A lead screw turns inside a slotted rail under a recliner's seat. Design the guard that lies in the slot and keeps fingers and crumbs away from it. The carriage passes over and round the guard all along the track: its two fins stand 8.7 mm apart, its nut reaches up to 10.5 mm above the screw's axis, and its roof comes down to 14.7 mm. The slot is 16.8 mm wide, with its edges at a height of 14.5 mm, and the screw is 16 mm thick.

Measure along the rail from the centre of the gearbox's front key. That key is 8.1 mm wide, its underside at a height of 13.7 mm. At the far end, the end cap has a tooth with its underside at 13.6 mm and its holding face at 407 mm; the cap's floor is at 409.2 mm. Two things bear the guard's ends from below. As far as 10 mm past the key's centre it is a round bush of 11.1 mm radius, with a rib on top that is 5.1 mm wide and reaches a height of 12.1 mm. At the cap it is a sprung tongue, up to 4.4 mm wide, with its tip at 396.5 mm and at a height of 13.1 mm. The guard must not be pulled or bowed out, and must live with room temperatures 20 degrees apart. We need 100,000 a year.

The space between fins, nut and roof is 8.7 mm wide and 4.2 mm high, and the same all along, which calls for a profile made by the metre. PVC would be cheap to extrude in a thin section, but it is too limp to guard the screw, so the strip is roll-formed from 1.3 mm steel sheet. It is zinc-plated once its nicks are milled. It needn't bend to be hooked in: its far end tips down by 0.8 mm to pass under the cap's tooth, and the gearbox's key closes over the other end.

The strip is a channel 8 mm wide and 3.5 mm high with 1.3 mm walls. Its corners have a radius of 0.7 mm inside and 2 mm outside, so that the sheet keeps its thickness round the bend. The two legs stiffen it over its length of about 419 mm. It keeps 0.35 mm from each fin, 0.4 mm from the nut and 0.3 mm from the roof. These are the gaps of a straight strip: between its end supports it sags under its own weight by 5 x 0.00112 x 386^4 / (384 x 210000 x 13.5) = 0.1 mm, so it stays clear of the carriage. In PVC it would sag by 1.5 mm and rub.

The slot stays open by 4.4 mm on each side of the strip, for the fins. With the slot facing up, smaller crumbs would fall through there onto the screw, so the strip alone misses that need. The chair's designer is therefore asked to mount the rail with its slot facing down, so that crumbs land on its closed back.

Two nicks across the top, 0.8 mm deep, hold the ends. One takes the gearbox's key with 0.7 mm to spare on each side. Steel grows by 419 x 0.000012 x 20 = 0.1 mm over 20 degrees, so it stays free. The other nick is 3 mm wide and hooks under the cap's tooth. The bush's rib and the cap's tongue reach into the channel, which is 5.4 mm wide inside; bush and tongue keep the nicks up. How far the middle can be pushed sideways or lifted is to be tested, but sums already show that in PVC it would be too far. With the carriage fully back, the strip lies free from 93 to 407 mm. There 2 N would push the middle of a PVC strip sideways by 2 x 314^3 / (48 x 2800 x 100) = 4.6 mm, which opens one gap to 9 mm, enough for a child's finger. The play of 0.7 mm at the key and 0.2 mm at the tooth would let it bow up by the root of 3 x 314 x 0.9 / 8, or 10 mm, out of the slot.

That is why the strip is of steel. 10 N move its middle sideways by 10 x 314^3 / (48 x 210000 x 100) = 0.3 mm. With up to 0.5 mm of play at its ends, that opens one gap to 5.2 mm at most, too narrow for a finger. The same 10 N lift it by 10 x 314^3 / (48 x 210000 x 13.5) = 2.3 mm, which leaves it in the slot, as its legs reach 3.6 mm below the slot's edges.

The model, in CadQuery:

```python
"""Cover strip, roll-formed steel, zinc-plated after milling. Guards the lead screw along the rail's slot; the slider's fins pass on both sides.

The solid's x starts at the strip's gearbox end, 9.75 mm behind the front key's centre; z is the height above the screw's axis.
The constants count x from the actuator's rear pin, which puts the front key at 97.
"""

import math
import cadquery as cq

CLOSED, STROKE = 157, 307
OVERRUN = 5.5  # from the stroke's far end to the end cap: room for the motor to coast
DRAFT = 0.6  # ribs, bosses and cores
HALF_DEPTH = 31
WALL = 2.8
FLOOR = HALF_DEPTH - WALL
KEY_XS = (72, 97)
KEY_W = 8.5
STRIP_W, STRIP_TOP, STRIP_H, STRIP_WALL = 8, 14.4, 3.5, 1.3
STRIP_BEND = 0.7  # inside radius; the sheet's thickness adds to it outside
STRIP_FLOAT, STRIP_TAB = 0.8, 5  # on each side of the front key, for the cut and for warmth; what lies behind that key
NICK_DEEP, NICK_W, NICK_PLAY = 0.8, 3, 0.2  # nicks across the strip, for the front key and the cap's tooth
SLIDER_L = 66
CAP_FROM = CLOSED + STROKE + SLIDER_L / 2 + OVERRUN
CAP_L = 6.5
CAP_SKIRT = 1.5
CAP_FLOOR = CAP_L - WALL
RAIL_TO = CAP_FROM + CAP_SKIRT


def slope(length, angle=DRAFT):
    return length * math.tan(math.radians(angle))


KEY_NICK = KEY_W - 2 * slope(FLOOR) + 2 * STRIP_FLOAT
STRIP_FROM = KEY_XS[1] - KEY_NICK / 2 - STRIP_TAB
STRIP_L = CAP_FROM + CAP_FLOOR - NICK_PLAY - STRIP_FROM
NICKS = [(STRIP_TAB, KEY_NICK), (RAIL_TO + NICK_PLAY - NICK_W - STRIP_FROM, NICK_W)]  # start, width


def bent_bar(width, bottom, top, radius):
    """A bar along the strip, with its two upper long edges rounded."""
    return (
        cq.Workplane("XY", origin=(0, 0, bottom))
        .box(STRIP_L, width, top - bottom, centered=(False, True, False))
        .faces(">Z")
        .edges("|X")
        .fillet(radius)
    )


strip = bent_bar(STRIP_W, STRIP_TOP - STRIP_H, STRIP_TOP, STRIP_BEND + STRIP_WALL).cut(
    bent_bar(STRIP_W - 2 * STRIP_WALL, 0, STRIP_TOP - STRIP_WALL, STRIP_BEND)
)

for start, width in NICKS:
    strip = strip.cut(
        cq.Workplane("XY", origin=(start, 0, STRIP_TOP - NICK_DEEP))
        .box(width, 2 * STRIP_W, NICK_DEEP + 1, centered=(False, True, False))
    )

result = strip
```
